We need the corner upright for the welded box of a hospital disinfection robot. Take the top of the floor plate as zero. The post stands on it and carries the deck, whose underside is at 477.5 mm. Horizontal rails, 20 mm square, butt against two adjoining inner faces, centred at 10 and 467.5 mm. Wall sheets 1 mm thick lie flat on the two outer faces; the front pair has one only at the side.

The outer faces of the front pair are 398 mm apart, and a loaded shelf 352 mm wide must slide in between them. At worst one corner takes 300 N along the post. Both ends get closed by welding. The outside is wiped with chlorine disinfectant. The robot is over its mass limit, so every 100 g counts. Four per robot, 40 a year.

The shelf leaves (398 − 352) / 2 = 23 mm for each post, and the rails are 20 mm square. A 20 mm square tube matches the rails and leaves 3 mm a side for the shelf. Its flat faces seat the wall sheets without any preparation. A rail end, sawn square, seats only on the middle 16 mm of a face: its two upright side walls stand over the post's 2 mm corner radii, with a gap of 0.2 mm at their inside and 2 mm at their outside. Those two seams must be filled with rod, and the outer one dressed flush before the wall sheet goes on.

I use stainless 304 tube with a 1.2 mm wall, sawn square to 477.5 mm. The section is about 87 mm², so 300 N gives 3.4 MPa. Strength doesn't set the wall; it only has to take welds to thin sheet. The post weighs about 0.33 kg, where a solid bar would weigh 1.5 kg.

Welding closes both ends, and the trapped air would blow through the last bead. A 4 mm vent through one wall at mid-length lets it out. That wall is turned to the inside of the box, away from the wiping.

CAD program (build123d, mm):

```python
"""Frame post."""

from build123d import *

FLOOR_Z, FLOOR_T = 82, 2.5
FRAME_TOP = 562
TUBE, TUBE_WALL, TUBE_R, VENT_D = 20, 1.2, 2, 4  # frame tube
FRAME_Z = FLOOR_Z + FLOOR_T
POST_L = FRAME_TOP - FRAME_Z
UP = (Align.CENTER, Align.CENTER, Align.MIN)
CUT = Mode.SUBTRACT


def block(length, width, z0, z1, points=((0, 0),), r=0, mode=Mode.ADD):
    """Upright blocks, with corners of radius r."""
    with BuildSketch(Plane.XY.offset(min(z0, z1))) as plan:
        with Locations(*points):
            RectangleRounded(length, width, r) if r else Rectangle(length, width)
    extrude(plan.sketch, amount=abs(z1 - z0), mode=mode)


def bore(d, depth, at, along, mode=CUT):
    """A cylinder from a point, in any direction."""
    with Locations(Plane(at, z_dir=along)):
        Cylinder(d / 2, depth, align=UP, mode=mode)


length = POST_L

with BuildPart() as tube:
    block(TUBE, TUBE, 0, length, r=TUBE_R)
    block(TUBE - 2 * TUBE_WALL, TUBE - 2 * TUBE_WALL, 0, length, r=TUBE_R - TUBE_WALL, mode=CUT)
    bore(VENT_D, TUBE / 2, (0, 0, length / 2), (1, 0, 0))  # lets the air out in welding

result = tube.part
```
